A robot vacuum's suction wheel, 50 mm across with nine curved blades, needs a front disc that closes its channels and limits the air that leaks back to the inlet. Measured from the blade tops, the blades run from 11.6 to 24.6 mm radius, and the fixed fan cover lies from 1.7 to 3.3 mm, with a 22 mm inlet hole on the same axis. The wheel turns at 17,000 rpm in filtered room air and builds up 1,300 Pa; 500,000 are needed a year.

At 17,000 rpm the disc must be light, round and well centred. It is an ABS injection moulding, 50 mm across and 1.1 mm thick, welded to the blade tops. Its own spin stresses it by only about 1.8 MPa at the bore, so ABS is strong enough.

A ring under the disc, 22.9 mm across and 0.5 mm deep, drops inside the blades' inner ends with about 0.2 mm to spare all round. It centres the disc before welding, but only roughly: the disc weighs 2.1 g, and 0.2 mm off centre it makes an imbalance of 0.42 g·mm, which pulls round with 1.3 N at 17,000 rpm. Balance grade G6.3, usual for fans, allows the welded wheel of about 6 g only 0.02 g·mm. So each wheel must be balanced to that after welding, by trimming its rim.

Leakage is met at the inlet. A collar, 21.2 mm outside, rises to 2.8 mm and so enters the cover's hole by 1.1 mm, with a radial gap of 0.4 mm. Air that returns over the disc must turn through this narrow ring. The disc itself runs 0.6 mm under the cover.

The opening is 19.2 mm, which leaves the collar a 1 mm wall and the intake 290 mm². Every feature is a full ring, so nothing in the shape unbalances it.

The part in CadQuery (millimetres):

```python
"""Shroud."""

import cadquery as cq

IMPELLER_D = 50
FAN_INLET = 22
BORE_D = FAN_INLET - 2.8

result = (
    cq.Workplane("XY")
    .circle(IMPELLER_D / 2)
    .circle(BORE_D / 2)
    .extrude(1.1)
    # centres it between the blades
    .faces("<Z")
    .workplane()
    .circle((FAN_INLET + 0.9) / 2)
    .circle(BORE_D / 2)
    .extrude(0.5)
    # runs in the inlet, as a labyrinth
    .faces(">Z")
    .workplane()
    .circle((FAN_INLET - 0.8) / 2)
    .circle(BORE_D / 2)
    .extrude(2.8 - 1.1)
)
```
